- Carries an encoder's glass disc and a small magnet on the end of a motor shaft, at up to 6000 rpm.
- Datum: end of the shaft stub, on its axis.
- Stub: 7.98 mm across, 10.5 mm long, with a flat 0.5 mm deep over its last 4.5 mm.
- Disc: 32 mm outside, 12 mm bore, 1 mm thick. Its outer face must lie 2.5 mm beyond the stub's end, since that sets the gap to the sensor, which can't be adjusted later. It is centred by camera on the turning shaft, then bonded.
- Magnet: 6 mm across, 2 mm thick, magnetised across, on the axis and level with the disc's outer face. A sensor beyond reads its field.
- Room: radius 8 mm, back to 5.3 mm behind the datum.
- Must come off for service. 60,000 a year.

The sensor gap depends on one length, from the stub's end to the disc's seat, so I make both faces on one turned part. C360 brass cuts fast and cleanly, and being non-magnetic it doesn't short-circuit the magnet's field.

The 8 mm bore ends in a step that stops on the stub. Beyond it a 6.1 mm pocket, 2.5 mm deep, takes the magnet and leaves 0.5 mm between it and the steel shaft. The pocket has no floor, so the magnet is glued in, level with the disc's outer face, before the hub goes on the shaft.

The disc sits on an 11.8 mm spigot. The 0.2 mm of play lets it be moved true before the glue sets, and a shoulder out to 15 mm gives a bonding land 1.5 mm wide under the glass.

An M3 set screw, 2.5 mm behind the stub's end, bears on the flat. The wall there is 3.5 mm thick, enough for a thread, and a 4 mm screw ends level with the outline; its rim stands 0.14 mm proud, 7.64 mm from the axis, which the 8 mm room allows. Bore and disc seat are turned in one chucking, so they run true to each other.

CAD program (CadQuery, mm):

```python
"""Disc hub. Carries the code disc and the turn counter's magnet; z = 0 is the disc's outer face, 2.5 beyond the end of the shaft stub, and z runs toward the motor"""

import cadquery as cq

DISC, DISC_PLAY = (12, 32, 1), 0.2  # the play lets its tracks be centred on the running shaft
HUB_D, HUB_H, HUB_BORE, HUB_STOP, SET_SCREW_AT = 15, 7.5, 8, 2.5, 5  # the step in the bore stops on the stub's end
COUNT_MAGNET = (6, 2)  # magnetised across

DISC_SEAT_R, POCKET_R = (DISC[0] - DISC_PLAY) / 2, COUNT_MAGNET[0] / 2 + 0.05
HUB_OUTSIDE = [(DISC_SEAT_R - 0.3, 0), (DISC_SEAT_R, 0.3), (DISC_SEAT_R, DISC[2]), (HUB_D / 2, DISC[2]), (HUB_D / 2, HUB_H - 0.3), (HUB_D / 2 - 0.3, HUB_H)]
HUB_INSIDE = [(HUB_BORE / 2 + 0.3, HUB_H), (HUB_BORE / 2, HUB_H - 0.3), (HUB_BORE / 2, HUB_STOP), (POCKET_R, HUB_STOP), (POCKET_R, 0)]

hub = (
    cq.Workplane("XZ")
    .polyline([*HUB_OUTSIDE, *HUB_INSIDE])
    .close()
    .revolve(360, (0, 0, 0), (0, 1, 0))
)
set_screw_hole = cq.Workplane("XZ").center(0, SET_SCREW_AT).circle(3 / 2).extrude(HUB_D)

result = hub.cut(set_screw_hole)
```
